A bed section's padding has a raised border, which stands 4 mm above the field inside it. Across the section's end this border is 72 mm wide; its outer edge is rounded to a 12 mm radius, and its inner edge slopes down at 45 degrees. This part fills the border there, under the cloth, between side strips whose inner edges lie 686 mm from the centreline. At the foot end a 12 mm spacer passes up through the border, 40 mm from its outer edge and 626 mm to each side of the centreline; the head end has none. Both ends of 4,000 beds a year need filling, and the border must feel soft to a hand.

Soft foam, 4 mm thick, gives the step. Its width is what the border leaves flat: 72 less 12 for the round edge and 4 for the slope, or 56 mm.

I split the filling at the centreline. Each half is 686 mm long and has one 14 mm hole, 626 mm from the middle, which clears the spacer by 1 mm all round. The hole lies on the strip's long axis, so the same piece turned end for end serves the other side. The head end uses it too, with the hole idle under the cloth. One short die therefore cuts all 16,000 pieces a year, with 2 mm corner radii. The pieces are glued to the padding below.

The part in FreeCAD (millimetres):

```python
"""End wadding."""

import FreeCAD as App
import Part
from FreeCAD import Vector

DECK_W = 1510
WADDING_T = 4
CLOTH = 1  # covers are drawn so thick throughout, but are cloth of 0.5, doubled at the hem
BORDER = 72
EDGE_R = 12
SKIN = CLOTH - 0.3  # a cover is drawn tight into its padding, and stands off it by so much
PADDED_W = DECK_W - 2 * SKIN
SPACER_D = 12
MOUNTS = [(s * x, y) for x, y in ((714, 128), (626, 41)) for s in (-1, 1)]  # on the foot section
WADDING_W = BORDER - WADDING_T - EDGE_R
WADDING_X = PADDED_W / 2 - EDGE_R - WADDING_W / 2
x = (0, WADDING_X - WADDING_W / 2)
y = (-WADDING_W / 2, WADDING_W / 2)
thickness = WADDING_T
holes = [(MOUNTS[3][0], 0)]
d = SPACER_D + 2

piece = Part.makeBox(x[1] - x[0], y[1] - y[0], thickness, Vector(x[0], y[0], 0))
piece = piece.makeFillet(2, [e for e in piece.Edges if e.BoundBox.ZLength > thickness / 2])
for hx, hy in holes:
    piece = piece.cut(Part.makeCylinder(d / 2, thickness + 2, Vector(hx, hy, -1)))

result = piece
Part.show(result)
```
